A robot's cabinet door is a hollow plastic skin bonded to a 2 mm aluminium inner panel. A block inside each end joins it to the pivot. Datum: pivot axis at the face of the frame's bush; x along the door, y toward the cabinet, z into the door.

- Pivot: shoulder screw ISO 7379, 6 mm, shoulder 12 long, M5, entering from the frame's side.
- Skin: its end wall lies between z = 1.5 and 6, with an 11.5 mm hole on the axis. Round the pivot its inside has a radius of 10 mm.
- Inner panel: outer face at y = 9, drilled to suit, with M4 screws from the cabinet's side.
- Door stay's lug: on the panel at x = 100, two M4 screws 24 apart at z = 36.
- Worst load: 150 N on the open door's edge at x = 343, held by 730 N at the lug. The bonded rim must not peel.
- Top and bottom take the same piece: 300 a year.

Peeling decides the length. A short block would put the stay's pull into one corner of the bond, so this one runs 260 mm along the door and is screwed to the panel near both ends and at the lug.

It is 18 mm deep, flat against the panel at y = 9, with a 9 mm round end that clears the skin by 1 mm. Its height is 34 mm. At the lug's outer screw the moment is 150 N × 231 mm = 35 N m. Over 30 mm of metal beside the hole that gives 21 MPa, even if panel and skin carry nothing.

An 11 mm boss, 8.5 mm high, passes the skin's hole and reaches the bush, while the body stays clear of the end wall. A 6.05 mm seat, 4 mm deep, guides the screw's shoulder, so its M5 thread isn't bent.

I mill it from aluminium plate, boss up. Four M4 cross holes at x = 8, 88, 112 and 250 go right through, so the piece can be turned over for the other end.

CAD program (CadQuery, mm):

```python
"""Hinge block."""

import cadquery as cq

HINGE_R = 9  # round end of the hinge blocks
CORE = {3: 2.5, 4: 3.3, 5: 4.2, 6: 5, 8: 6.8}  # tap drills; a tapped hole is drawn at its major diameter
LEAD_IN = 0.3  # of reamed seats
HINGE_L, HINGE_H, HINGE_BOSS_H = 260, 34, 8.5  # the block spreads the stay's pull along the door's bonded rim
HINGE_SEAT_D, HINGE_SEAT, HINGE_THREAD_L = 6.05, 4, 16
LUG_X = 100
LUG_PITCH = 24
HINGE_SCREW_X, HINGE_SCREW_Z = (8, HINGE_L - 10, LUG_X - LUG_PITCH / 2, LUG_X + LUG_PITCH / 2), 36


def blind_thread(d, depth):
    """A tapped hole with the drilled core that runs on beyond it."""
    core = cq.Workplane("XY").circle(CORE[d] / 2).extrude(depth + d * 0.7)
    return cq.Workplane("XY").circle(d / 2).extrude(depth).union(core)


HINGE_BOSS_D = 11

hinge = (
    cq.Workplane("XY", origin=(0, 0, HINGE_BOSS_H))
    .moveTo(0, -HINGE_R)
    .lineTo(HINGE_L, -HINGE_R)
    .lineTo(HINGE_L, HINGE_R)
    .lineTo(0, HINGE_R)
    .threePointArc((-HINGE_R, 0), (0, -HINGE_R))
    .close()
    .extrude(HINGE_H)
)
hinge = hinge.union(cq.Workplane("XY").circle(HINGE_BOSS_D / 2).extrude(HINGE_BOSS_H))

# pilots the shoulder screw 6, ISO 7379
hinge = hinge.cut(cq.Workplane("XY").circle(HINGE_SEAT_D / 2).extrude(HINGE_SEAT))
hinge = hinge.faces("<Z").edges(cq.selectors.RadiusNthSelector(0)).chamfer(LEAD_IN)
hinge = hinge.cut(blind_thread(5, HINGE_THREAD_L))

screws = (
    cq.Workplane("XZ")
    .pushPoints([(x, HINGE_SCREW_Z) for x in HINGE_SCREW_X])
    .circle(4 / 2)  # M4
    .extrude(HINGE_R, both=True)
)
result = hinge.cut(screws)
```
